Could you design the bearing block for a tiny worm drive? There is one at each end of the worm, both the same, 400 a year. It's in the dry, greased room of a camera head.

The worm's axis lies 2.8 mm above a flat aluminium surface. Its end runs in a 5 × 9 × 3 mm ball bearing, and at one end a 3 mm motor shaft passes through. Measure back from the bearing's inner face, away from the worm. The surface has a pocket 11.2 mm wide and 3 mm deep, ending square at 4 mm, with a 2 mm hole drilled on each corner of that end. Behind it are two M2 threads at 6.5 mm, 3.6 mm to each side. A lid stands 8.8 mm above the surface.

The wheel's clutch slips at 1.4 N m on a 10 mm pitch radius, so the worm pushes endways with up to 140 N. Its distance from the wheel must repeat without adjustment.

Screws in clearance holes can't set a worm's centres, so the pocket does. The block has a tenon 11.18 mm wide, with 0.02 mm of play, and it is milled in the same set-up as the bearing's seat. The tenon stops 0.2 mm above the pocket's floor, so the block rests on the flat surface and the axis height stays true.

The tenon's end bears on the pocket's end, between its drilled corners, and takes the thrust: 140 / (9.2 × 2.8) = 5.4 MPa. The two M2 screws only hold the block down, through a tail 9 mm long and 5.2 mm high.

The seat is 9 mm across and 3 mm deep, with a 7 mm relief behind it that keeps the inner ring free. A 3.4 mm hole lets the motor shaft through. The top is round about the bearing and ends 8.4 mm up, under the lid. Brass cuts cleanly and needs no coating that would spoil the 0.02 mm fit.

The part in FreeCAD (millimetres):

```python
"""Worm block. The origin is where the worm's axis meets the bearing's inner face; back from the worm is -z, up is +y, and the flat surface lies at y = -2.8."""

import FreeCAD as App
import Part
from FreeCAD import Vector

CLEAR = {1.6: 1.8, 2: 2.4, 2.5: 2.9, 3: 3.4, 4: 4.5, 5: 5.5, 6: 6.6, 8: 9}  # ISO 273 medium
LEAD_IN = 0.4
DOWN = Vector(0, 0, -1)
AFT = Vector(0, 1, 0)
SIDES = (1, -1)  # left, right
CHEEK_OUT = 31
WORM_Y = 33.8
WORM_BEARING = (5, 9, 3, 6)  # MR95; the worm runs between two, and only slides on the motor's shaft
BLOCK_W = 11.2
BLOCK_L = 4
BLOCK_TAIL = (5.2, 9)
TENON_PLAY = 0.02
BLOCK_BOLTS = [(s * 3.6, 6.5) for s in SIDES]  # across, and back from the bearing's face


def drilled(points, along, d, depth):
    return [Part.makeCylinder(d / 2, depth, Vector(*at), along) for at in points]


def bored(points, along, d, depth, lead_in=LEAD_IN):
    cones = [Part.makeCone(d / 2 + lead_in, d / 2, lead_in, Vector(*at), along) for at in points]
    return drilled(points, along, d, depth) + cones


width, (height, length) = BLOCK_W - TENON_PLAY, BLOCK_TAIL
r = width / 2

# round above the worm's axis, square below it
arch = Part.Arc(Vector(r, 0, 0), Vector(0, r, 0), Vector(-r, 0, 0)).toShape()
base = Part.makePolygon([Vector(-r, 0, 0), Vector(-r, -r, 0), Vector(r, -r, 0), Vector(r, 0, 0)])
block = Part.Face(Part.Wire([arch] + base.Edges)).extrude(DOWN * BLOCK_L)

tail = Part.makeBox(width, height, length, Vector(-r, CHEEK_OUT - WORM_Y, -length))
block = block.fuse(tail).removeSplitter()

holes = bored([(0, 0, 0)], DOWN, WORM_BEARING[1], WORM_BEARING[2], 0.2)
holes += drilled([(0, 0, 0)], DOWN, 7, WORM_BEARING[2] + 0.3)
holes += drilled([(0, 0, 0)], DOWN, CLEAR[3], length)
holes += drilled([(x, CHEEK_OUT - WORM_Y, -back) for x, back in BLOCK_BOLTS], AFT, CLEAR[2], height)
for hole in holes:
    block = block.cut(hole)

result = block.removeSplitter()
Part.show(result)
```
